- Larger gear of a right-angle pair in a robot's wrist; it helps to turn the tool.
- It sits on a 14 mm shaft end, 10 mm long, with a 2 × 2 × 8 key.
- Datum: the front face of the shaft's ball bearing. Its inner ring is about 18.4 mm across, and this part rests on it.
- The mating pinion's axis crosses the shaft's axis squarely, 20.35 mm in front of the datum. It has 12 teeth, module 1.5; the ratio is 32 to 12.
- A fixed retaining plate lies round the shaft from 0 to 2 mm, with a 27 mm hole. Its M5 screw heads stand on a 59 mm circle and reach 7 mm.
- Peak torque 15.8 Nm, both ways, in gear oil.
- 400 pieces a year.

The pinion fixes 32 teeth of module 1.5, a pitch diameter of 48 mm. The teeth reach 48.5 mm across and pass the screw heads with 1 mm to spare, so the gear can't grow.

I turn it from 16MnCr5, broach the keyway, mill the teeth, harden the gear and grind the bore. The bore is 13.98 mm, a light press on the shaft; the key backs it up.

The hub starts at 18 mm for the first millimetre, so it touches only the bearing's inner ring. Then it widens to 26 mm, which turns freely inside the plate's 27 mm hole.

The teeth are 6.5 mm wide. At their middle, 21 mm from the axis, the peak torque gives 750 N and about 220 MPa at the root, with a form factor of 0.4. A 35 mm recess in the front face leaves the tooth gaps open at their inner ends.

CAD program (build123d, mm):

```python
"""Twist crown."""

import math
from collections import namedtuple
from build123d import *

Round = namedtuple("Round", "outer inner edge", defaults=([], 0.5))
Spur = namedtuple("Spur", "module teeth start width shift play", defaults=(0, 0.025))  # play: its share of the backlash, once it is hard
Bevel = namedtuple("Bevel", "module teeth mate apex width shift")
Key = namedtuple("Key", "width length depth")
Bearing = namedtuple("Bearing", "bore outside width")


def centres(a, b):
    return a.module * (a.teeth + b.teeth) / 2


def length_of(piece):
    return sum(length for _, length in piece.outer)


def rectangle(x0, x1, y0, y1, radius=0):
    return [(x0, y0, radius), (x1, y0, radius), (x1, y1, radius), (x0, y1, radius)]


PRESS = 0.02
END_PLAY = 0.05  # of a shaft between thrust washers
BACKLASH, PRESSURE_ANGLE = 0.01, 20  # mm of play allowed for in the teeth, and degrees; shims set the mesh
CROSS_BEARING = Bearing(12, 32, 15.9)
SMALL_KEY = Key(2, 8, 1.2)
LAY_PINION, FLANGE_GEAR = Spur(1.25, 14, 69 + END_PLAY, 17.5, 0.3, play=0.015), Spur(1.25, 40, 0, 15.5, -0.3, play=0.015)
PINION_LINE, LAY_LINE = 94, centres(LAY_PINION, FLANGE_GEAR)
MITRE = Bevel(2, 18, 18, 24, 7.5, 0)
CROSS_SEAT = LAY_LINE + MITRE.apex
CROWN_FLOOR = CROSS_SEAT + CROSS_BEARING.width
TWIST_CROWN = Bevel(1.5, 32, 12, PINION_LINE - CROWN_FLOOR, 6.5, -0.3)
BEVEL_ADDENDUM, BEVEL_DEDENDUM = 0.8, 1  # stub teeth
TWIST_CROWN_HUB = Round([(18, 1), (26, 4.5)], [(14 - PRESS, 10), (35, 4.2)], 0.3)
AXES = {"X": Vector(1, 0, 0), "Y": Vector(0, 1, 0), "Z": Vector(0, 0, 1)}


def facing(side):
    return AXES[side[1]] * (1 if side[0] == "+" else -1)


def point_on(side, level, at):
    """The point at that level along the side's axis; "at" gives the other two coordinates."""
    point = list(at[:2])
    point.insert("XYZ".index(side[1]), level)
    return Vector(*point)


def seat_plane(side, level, at=(0, 0)):
    return Plane(origin=point_on(side, level, at), x_dir=AXES["Y" if side[1] == "X" else "X"], z_dir=facing(side))


def outline(corners, side="+Z", level=0):
    """A face through corners (u, v) or (u, v, radius), square to the side's axis."""
    face = Face(Wire.make_polygon([point_on(side, level, c) for c in corners]))
    for c in corners:
        if len(c) > 2 and c[2]:
            face = face.fillet_2d(c[2], [face.vertices().sort_by_distance(point_on(side, level, c))[0]])
    return face if face.normal_at().dot(facing(side)) > 0 else -face


def revolved(corners, axis="Z", at=(0, 0)):
    """A body of revolution from corners (radius, level) or (radius, level, fillet)."""
    with BuildPart() as part:
        revolve(outline(corners, "-Y"), Axis.Z)
    return part.part.solid().transform_shape(seat_plane("+" + axis, 0, at).reverse_transform)


def prism(corners, side, start, end, draft=0, edge=0):
    """An outline extruded toward the side, with draft and a rounded far edge."""
    with BuildPart() as part:
        extrude(outline(corners, side, start), abs(end - start), taper=draft)
        if edge:
            fillet(part.faces().sort_by(Axis((0, 0, 0), facing(side)))[-1].edges(), edge)
    return part.part.solid()


def contour(steps, edge, inside=False):
    """(radius, z) along the steps of a turned piece, with its open edges chamfered; the flanks of grooves stay sharp."""
    sign, z, points = -1 if inside else 1, 0, []
    for k, (diameter, length) in enumerate(steps):
        breaks = []
        for other, beyond in ((k - 1, k - 2), (k + 1, k + 2)):
            drop = sign * (diameter - steps[other][0]) / 2 if 0 <= other < len(steps) else 2 * edge
            groove = 0 <= beyond < len(steps) and sign * (steps[beyond][0] - steps[other][0]) > 0 and steps[other][1] < 4
            breaks.append(min(edge, drop / 2) if drop >= 0.4 and not groove else 0)
        r = diameter / 2
        points += [(r - sign * breaks[0], z), (r, z + breaks[0]), (r, z + length - breaks[1]), (r - sign * breaks[1], z + length)]
        z += length
    return list(dict.fromkeys((round(r, 4), round(z, 4)) for r, z in points))


def profiles(piece):
    """The outside and the inside of a turned piece, both from z = 0 upward."""
    top, inside = round(length_of(piece), 4), contour(piece.inner, piece.edge, inside=True)
    if not inside:
        inside = [(0, 0), (0, top)]
    elif inside[-1][1] < top:
        floor = inside[-1][1]
        inside = [*inside[:-2], (piece.inner[-1][0] / 2, floor), (0, floor), (0, top)]
    return contour(piece.outer, piece.edge), inside


def turned(piece):
    outside, inside = profiles(piece) if isinstance(piece, Round) else piece
    return revolved([*outside, *inside[::-1]])


def flank(module, teeth, shift, thinned, dedendum=1.25):
    """(radius, half the tooth's angle) along an involute flank, from root to tip."""
    pitch, pressure = module * teeth / 2, math.radians(PRESSURE_ANGLE)
    base, root, tip = pitch * math.cos(pressure), pitch - module * (dedendum - shift), pitch + module * (1 + shift)

    def involute(radius):
        angle = math.acos(min(base / radius, 1))
        return math.tan(angle) - angle

    half = (math.pi * module / 2 + 2 * shift * module * math.tan(pressure) - thinned) / 2 / pitch + involute(pitch)
    low = max(base, root)
    radii = [root] * (root < base - 0.05) + [low, (low + tip) / 2, tip]
    return [(radius, half - involute(radius)) for radius in radii]


def cone_angle(gear):
    return math.atan2(gear.teeth, gear.mate)


def cone_length(gear):
    return gear.module * math.hypot(gear.teeth, gear.mate) / 2


def on_cone(gear, height, across=0.0, share=1.0):
    """A point of a bevel gear: over its pitch cone, across a gap, and at a share of the way from the apex to the heel."""
    angle, length = cone_angle(gear), cone_length(gear)
    heel = Vector(length * math.sin(angle) + height * math.cos(angle), across, height * math.sin(angle) - length * math.cos(angle))
    return Vector(0, 0, gear.apex) + heel * share


def bevel_gap(gear):
    """(height over the pitch cone, half the width) of a gap at the heel, after Tredgold."""
    teeth = gear.teeth / math.cos(cone_angle(gear))
    side = flank(gear.module, teeth, gear.shift, BACKLASH, BEVEL_DEDENDUM)
    return [(r * math.cos(math.pi / teeth - half) - gear.module * teeth / 2, r * math.sin(math.pi / teeth - half) + BACKLASH / 4) for r, half in side]


def bevel_profiles(gear, hub):
    """The turned blank of a bevel gear: its hub, the heel, the tip cone and the toe."""
    toe = 1 - gear.width / cone_length(gear)
    tip, root = gear.module * (BEVEL_ADDENDUM + gear.shift), -gear.module * (1.35 - gear.shift)
    cone = [(round(p.X, 2), round(p.Z, 2)) for p in (on_cone(gear, root), on_cone(gear, tip), on_cone(gear, tip, 0, toe))]
    inside, back = contour(hub.inner, hub.edge, inside=True) or [(0, 0), (0, cone[2][1])], round(length_of(hub), 4)
    face = inside[-1][1]
    outside = [*contour(hub.outer, hub.edge)[:-2], (hub.outer[-1][0] / 2, back)]
    if gear.teeth > gear.mate:
        return [*outside, (cone[1][0], back), cone[1], (cone[2][0], face)], inside
    nose = on_cone(gear, tip, 0, (gear.apex - face) / (gear.apex - cone[1][1]))
    return [*outside, *([(cone[0][0], back)] if cone[0][0] > outside[-1][0] else []), cone[1], (round(nose.X, 2), face)], inside


def bevel_gaps(gear):
    """The gaps of a straight bevel gear; every line of their flanks runs to the apex."""
    side, rims = bevel_gap(gear), []
    for share in (0.88 - gear.width / cone_length(gear), 1.12):
        left, right = ([on_cone(gear, h, way * w, share) for h, w in side] for way in (-1, 1))
        over = [on_cone(gear, side[-1][0] + 1, way * (side[-1][1] + 0.5), share) for way in (-1, 1)]
        lines = [(left[0], right[0]), (left[-1], over[0]), over, (right[-1], over[1]), *([left[:2], right[:2]] if len(side) > 3 else [])]
        rims.append(Wire([*(Edge.make_line(*ends) for ends in lines), *(Edge.make_three_point_arc(*s[-3:]) for s in (left, right))]))
    gap = Solid.make_loft(rims, ruled=True)
    return [Rot(0, 0, (k + 0.5) * 360 / gear.teeth) * gap for k in range(gear.teeth)]


def keyway_reach(key, diameter):
    return round(diameter) / 2 - key.depth + key.width + 0.1


def keyway(key, hub):
    reach = keyway_reach(key, hub.inner[0][0])
    return prism(rectangle(0, reach, -key.width / 2, key.width / 2), "+Z", -1, 60)


gear = TWIST_CROWN
hub = TWIST_CROWN_HUB

with BuildPart() as part:
    add(turned(bevel_profiles(gear, hub)))
    add(keyway(SMALL_KEY, hub), mode=Mode.SUBTRACT)
    add(bevel_gaps(gear), mode=Mode.SUBTRACT)

result = part.part
```
